A gear in our servo turns directly above the motor's pinion, so its pin cannot reach the deck. Design the piece that holds the pin's foot.

Datum: motor axis, deck face; x toward the next gear axis.

- Deck hole Ø6; the motor's boss fills it up to z −0.9. The motor's face is at z −1.7, with M1.6 threads at y ±5.5 for countersunk 5 mm screws, heads Ø3.
- Motor pinion: Ø3.54, up to z 1.5.
- It drives a Ø16.3 wheel centred at x 9.3, z 0.3 to 1.1.
- Pin: Ø2, foot at z 2.6, side load there up to 15 N.
- The gear on the pin rests at z 4.4. It hangs down round you with a Ø7.2 bore, and its rim's underside is at z 1.4.
- The well's wall has 8.7 radius.

The pin must stand within 0.025 mm of the motor axis. 10,000 a year.

Nearly every surface is round about the motor axis, so the bridge is turned from 6061-T6. The pin seat, window and screw holes are then milled.

A Ø5.98 spigot, 0.8 long, centres it in the deck hole and stops 0.1 above the motor's boss. The Ø16, 1.1 mm flange takes the motor's own screws, so they clamp motor and bridge together. Countersinks of Ø3.7 put the heads 0.05 below the flange, and the gear's rim passes 0.3 above it.

The column is Ø6.6, 0.3 clear inside the gear. A Ø4.2 room, 1.8 high, leaves 0.3 over the pinion. A window of 8.4 mm radius round the next axis lets the wheel in with 0.27 to spare, and more than half the spigot remains to centre the piece.

The pin slips into a blind Ø2.01 seat above a 0.8 mm floor. With about 1.3 mm of pin bearing, 15 N presses with 6 MPa.

CAD program (CadQuery, mm):

```python
"""Pin bridge."""

import cadquery as cq

TRAIN_CENTRES = 9.3
SLIP = 0.01
PILOT = 0.02
LEAD_IN = 0.3
SMALL_HOLE_D = 1.8
DECK_Z = 15.5
FIRST_WHEEL_ROOM_R = 8.4
PIN_D = 2
BRIDGE_TOP_Z = 19.9
SHORT_PIN_L = 7
PIN_TOP_Z = 25.1
PIN_SEAT_D = PIN_D + SLIP
SHORT_SEAT_Z = PIN_TOP_Z - SHORT_PIN_L
BRIDGE_D, BRIDGE_FLANGE_D, BRIDGE_FLANGE_T, BRIDGE_SPIGOT_H = 6.6, 16, 1.1, 0.8
BRIDGE_ROOM_D, BRIDGE_ROOM_H, BRIDGE_WINDOW_H, BRIDGE_SINK_D = 4.2, 1.8, 1.4, 3.7
BRIDGE_H, BRIDGE_SEAT_H = BRIDGE_TOP_Z - DECK_Z, SHORT_SEAT_Z - DECK_Z
MOTOR_BOSS_D = 6
MOTOR_SCREW_PITCH = 11
MOTOR_SCREWS = [(0, side * MOTOR_SCREW_PITCH / 2) for side in (1, -1)]


def turned(points):
    """Round piece from the (diameter, height) pairs of its half section."""
    return (
        cq.Workplane("XZ")
        .polyline([(d / 2, z) for d, z in points])
        .close()
        .revolve(360, (0, 0, 0), (0, 1, 0))
    )


spigot_d = MOTOR_BOSS_D - PILOT
bridge = turned([
    (BRIDGE_ROOM_D, -BRIDGE_SPIGOT_H),
    (spigot_d - 2 * LEAD_IN, -BRIDGE_SPIGOT_H),
    (spigot_d, LEAD_IN - BRIDGE_SPIGOT_H),
    (spigot_d, 0),
    (BRIDGE_FLANGE_D, 0),
    (BRIDGE_FLANGE_D, BRIDGE_FLANGE_T),
    (BRIDGE_D, BRIDGE_FLANGE_T),
    (BRIDGE_D, BRIDGE_H - LEAD_IN),
    (BRIDGE_D - 2 * LEAD_IN, BRIDGE_H),
    (PIN_SEAT_D + 2 * LEAD_IN, BRIDGE_H),
    (PIN_SEAT_D, BRIDGE_H - LEAD_IN),
    (PIN_SEAT_D, BRIDGE_SEAT_H),
    (0, BRIDGE_SEAT_H),
    (0, BRIDGE_ROOM_H),
    (BRIDGE_ROOM_D, BRIDGE_ROOM_H),
])

# window through which the first wheel meets the motor pinion
window = (
    cq.Workplane("XY", origin=(TRAIN_CENTRES, 0, BRIDGE_WINDOW_H))
    .circle(FIRST_WHEEL_ROOM_R)
    .extrude(-BRIDGE_H)
)
bridge = bridge.cut(window)

bridge = (
    bridge.copyWorkplane(cq.Workplane("XY", origin=(0, 0, BRIDGE_FLANGE_T)))
    .pushPoints(MOTOR_SCREWS)
    .cskHole(SMALL_HOLE_D, BRIDGE_SINK_D, 90, depth=BRIDGE_FLANGE_T)
)

result = bridge
```
